Inside a control cabinet, the electrical units need a flat base. It is put in through the door first, and the units are then screwed on from the front. Positions are from the panel's centre: across (positive away from the door's hinges), then up.

- Door opening: 380 mm wide, 469 mm high.
- Cabinet back: M5 studs at ±170, ±185, each with a weld collar 6.5 mm across.
- Also on the back: four M6 weld nuts, 5 mm high and 13 mm over their corners, at ±108 and +107.5 or -112.5.
- Servo drive, 1.5 kg: two M4 screws at -130, +76.5 and -99.5, through a 4 mm flange.
- Top-hat rail with 1.5 kg of modules: two M4 screws at -60 and +170, both at +82.5, through 1 mm.
- 300 a year, in dry air.

The door opening limits the width, so the panel is 370 x 400 mm and goes in straight. It must also lie flat on a back wall from which nuts stand 5 mm proud. Four 20 mm holes clear those nuts, and a thickness of 6 mm buries them.

That thickness holds M4 threads directly: the drive's and the rail's screws need no nuts behind the panel, where nobody could hold them. Aluminium 6061 keeps it to 370 x 400 x 6 mm x 2.7 g/cm³ = 2.4 kg; steel would weigh 7.

The outline and large holes are cut by laser, then the threads are drilled and tapped. Holes of 7 mm pass over the studs' weld collars, so the panel seats on the wall. It carries only about 3 kg, so strength decides nothing.

CAD program (CadQuery, mm):

```python
"""Mounting panel, in the machine's coordinates: y across, z up, x from the door toward the cabinet's back.
The panel's centre, from which the positions above are measured, lies at y = 0, z = 877.5; its rear face is at x = -5.5."""

import cadquery as cq

CAB_BACK = -4
CAB_T = 1.5
LIFT_CAB = (640, 1115)
PANEL_T, DIN_Z, DRIVE_AT = 6, 960, (-130, 866)
PANEL_X = CAB_BACK - CAB_T - PANEL_T
STUD_HOLE = 7
SIDES = (-1, 1)

PANEL_Z = sum(LIFT_CAB) / 2

# Hole positions as (y, z)
CABINET_SCREWS = [(side * 108, z) for z in (765, 985) for side in SIDES]
DRIVE_SCREWS = [(DRIVE_AT[0], DRIVE_AT[1] + side * 88) for side in SIDES]
DIN_SCREWS = [(y, DIN_Z) for y in (-60, 170)]
PANEL_STUDS = [(side * 170, PANEL_Z + dz * 185) for side in SIDES for dz in SIDES]

panel = (
    cq.Workplane("YZ", origin=(PANEL_X, 0, 0))
    .moveTo(0, PANEL_Z)
    .rect(370, 400)
    .extrude(PANEL_T)
    .edges("|X")
    .fillet(6)
    .pushPoints(CABINET_SCREWS)
    .circle(20 / 2)
    .cutBlind(PANEL_T)
    .pushPoints(PANEL_STUDS)
    .circle(STUD_HOLE / 2)
    .cutBlind(PANEL_T)
    .pushPoints(DRIVE_SCREWS + DIN_SCREWS)
    .circle(4 / 2)
    .cutBlind(PANEL_T)
)

result = panel
```
